Design the part that hangs an eight-probe pipetting head on its rail carriage. The head lies between two end plates; this part holds them apart and ties them to the carriage.

X runs from the carriage's face toward the probes, Y rearward from the front end plate's inner face, Z up from the head's foot.

- Carriage: four M4 threads in a 26 mm square, centred at Y 74.5, Z 20.
- End plates: parallel, the rear one at Y 165. Both take M4 screws at X 4, Z 50 and 120.
- Conduit bracket on the probes' side: two M4 screws 24 mm apart, centred at Y 24.5, Z 139.
- The probes' pinions come to X 21. Lines and leads run in front of them, so stay within X 10 there.

Eight tips push up with 160 N in all, at X 53, Y 36. The head moves to and fro all day, in a dry place at 15 to 30 °C. The yearly number is 200.

A flat plate reaches all four neighbours: 165 x 156 x 8 mm, laser-cut from 6061-T6 with 1 mm to spare at each end, then milled, drilled and tapped. Its length sets the distance between the end plates, and its end faces keep them parallel. A laser's edge is not square enough for that: a slant of 0.1 mm across the 8 mm would put an end plate out by 0.1 x 53 / 8 = 0.7 mm at the probes. So both ends are milled square, to the length of 165 mm.

The thickness comes from two sides. Lines and leads allow 10 mm, and the M4 threads in the plate's ends need some metal around them; 8 mm leaves 2 mm each side of the thread.

The tips push up nearer the front, so the front end takes 160 x 129 / 165 = 125 N. This acts 49 mm beside the end screws. As they stand 70 mm apart, each takes 125 x 49 / 70 = 88 N sideways. Each also takes half of the 125 N upward, 63 N, which makes √(88² + 63²) = 108 N across the screw. That is little for M4.

Four clearance holes near the foot take the carriage's screws, put in from the probes' side. The plate runs up to Z 156, so the conduit bracket lies flat on it, with two threads right through the plate.

CAD program (CadQuery, mm):

```python
"""Carrier, drawn in the head's own axes: x runs from the probes toward the carriage, whose face is at x 53, and the front end plate's inner face is at y -4.5.
So the brief's X is 53 - x and its Y is y + 4.5; Z is the same."""

import cadquery as cq

SIDES = (-1, 1)
PITCH = {2: 0.4, 2.5: 0.45, 3: 0.5, 4: 0.7, 5: 0.8, 6: 1, 6.35: 0.907, 8: 1.25}
CLEAR = {2: 2.4, 2.5: 2.9, 3: 3.4, 4: 4.5, 5: 5.5, 6: 6.6}
PLATE_T = 8
BLOCK_H = 28
BLOCK_HOLES = [(a * 13, b * 13) for a in SIDES for b in SIDES]
RIGHT_X = 81
Y_RAILS = {-1: (-32, 665), 1: (-45, 612)}  # middle (y, z) of the gripper's and the probes' rail
BRACKET_Z = 731
BRACKET_BOLTS = [(-12, 0), (12, 0)]
HEAD_BRACKET_Y = 20
HEAD_Z = 592
GUIDE_T = 9
GUIDE_H = 156
GUIDE_BUSH_L = 25
WIDE_PITCH = 20
HEAD_FRONT = -GUIDE_T / 2
HEAD_BACK = 7 * WIDE_PITCH - GUIDE_T / 2 + GUIDE_BUSH_L
CARRIER_X, HEAD_BLOCK = RIGHT_X - BLOCK_H - PLATE_T, (70, Y_RAILS[1][1] - HEAD_Z)
END_BOLTS = [(CARRIER_X + PLATE_T / 2, z) for z in (50, 120)]


def about(centre, offsets):
    return [(centre[0] + a, centre[1] + b) for a, b in offsets]


def tap(body, face, points, way, d, depth):
    """A coarse thread, and the core hole under it: three pitches more."""
    holes = body.copyWorkplane(face).pushPoints(points).circle(d / 2).cutBlind(way * depth)
    return (
        holes.copyWorkplane(face)
        .pushPoints(points)
        .circle(core(d) / 2)
        .cutBlind(way * (depth + 3 * PITCH[d]))
    )


def core(d):
    return round((d - PITCH[d]) * 20) / 20


side = cq.Workplane("YZ", origin=(CARRIER_X, 0, 0))

carrier = (
    side.moveTo((HEAD_FRONT + HEAD_BACK) / 2, GUIDE_H / 2)
    .rect(HEAD_BACK - HEAD_FRONT, GUIDE_H)
    .extrude(PLATE_T)
    .copyWorkplane(side)
    .pushPoints(about(HEAD_BLOCK, BLOCK_HOLES))
    .circle(CLEAR[4] / 2)
    .cutBlind(PLATE_T)
)
carrier = tap(carrier, side, about((HEAD_BRACKET_Y, BRACKET_Z - HEAD_Z), BRACKET_BOLTS), 1, 4, PLATE_T)
for y, way in ((HEAD_FRONT, -1), (HEAD_BACK, 1)):
    carrier = tap(carrier, cq.Workplane("XZ", origin=(0, y, 0)), END_BOLTS, way, 4, 12)

result = carrier
```
